A gripper lowers eight long fingers round flower buckets. This is the long member of one finger.

Radii are from the bucket's axis, depths from the face of the arm's flange, which carries the gripper.
- Its upper end joins the edge of a 3 mm tab at radius 132 mm, between depths of 82 and 140 mm. The tab stands 4 to 7 mm to one side of the finger's middle.
- Its lower end, at 481 mm, carries a small claw that presses inward on the bucket with 35 N.
- The bucket's rim, radius 118 mm, lies at a depth of 442 mm. Above it, flowers fill a radius of 117 mm.
- Nothing may lie beyond radius 165 mm.
- The tip should give no more than about 1 mm under load.
- Wet, and light enough for a robot arm.
- 160 a year.

Below the tab, the finger is a cantilever 342 mm long, and 35 N bends it with 12 N m. A flat 2 mm strip of the same metal, 51 mm wide, would see about 350 MPa and yield. Folded into a shallow channel, the same strip sees about 46 MPa and gives some 0.9 mm at the tip.

So I take 2 mm stainless 304, laser cut, with a 13 mm web and two 16 mm wings folded up by 60 degrees. The wings point inward and leave the web's outside smooth. Their edges come in to a radius of about 118 mm, just clear of the flowers.

At the rim they would be too close. For the lowest 40 mm the wings are only 5 mm wide, which leaves over 8 mm to the rim, 39 mm above the tip. They widen to full size by 110 mm, where the bending has grown enough to need them.

The part in CadQuery (millimetres):

```python
"""Finger blade. A shallow channel; y is up from the face of the arm's flange, and z inward from the web's outside, at radius 134."""

import math
import cadquery as cq

FINGER_T = 2
FINGER_TOP = -82
FINGER_TIP = -481
FINGER_WEB = 13
FINGER_WING = 16
WING_ANGLE = 60
FINGER_TAPER = 70
BEND_RADIUS = FINGER_T
CORNER_RADIUS = 3

x, length = FINGER_WEB / 2, FINGER_TOP - FINGER_TIP


def bend(radius, angle):
    """A point (x, z) on the bend between web and wing, at an angle from the web."""
    a = math.radians(angle)
    return x + radius * math.sin(a), FINGER_T + BEND_RADIUS - radius * math.cos(a)


# half of the web, with its bend
outer = BEND_RADIUS + FINGER_T
half = (
    cq.Workplane("XZ", origin=(0, FINGER_TOP, 0))
    .moveTo(0, 0)
    .lineTo(x, 0)
    .threePointArc(bend(outer, WING_ANGLE / 2), bend(outer, WING_ANGLE))
    .lineTo(*bend(BEND_RADIUS, WING_ANGLE))
    .threePointArc(bend(BEND_RADIUS, WING_ANGLE / 2), (x, FINGER_T))
    .lineTo(0, FINGER_T)
    .close()
    .extrude(length)
)

# the wing, drawn on its outside: x from the tip up, y out from the bend
a = math.radians(WING_ANGLE)
wing_x, wing_z = bend(outer, WING_ANGLE)
wing_plane = cq.Plane(
    origin=(wing_x, FINGER_TIP, wing_z),
    xDir=(0, 1, 0),
    normal=(math.sin(a), 0, -math.cos(a)),
)
wing = (
    cq.Workplane(wing_plane)
    .moveTo(0, 0)
    .lineTo(length, 0)
    .lineTo(length, FINGER_WING - CORNER_RADIUS)
    .tangentArcPoint((-CORNER_RADIUS, CORNER_RADIUS))
    .lineTo(FINGER_TAPER + 40, FINGER_WING)
    .lineTo(40, 5)
    .lineTo(0, 5)
    .close()
    .extrude(-FINGER_T)
)

result = half.union(wing).mirror("YZ", union=True).clean()
```
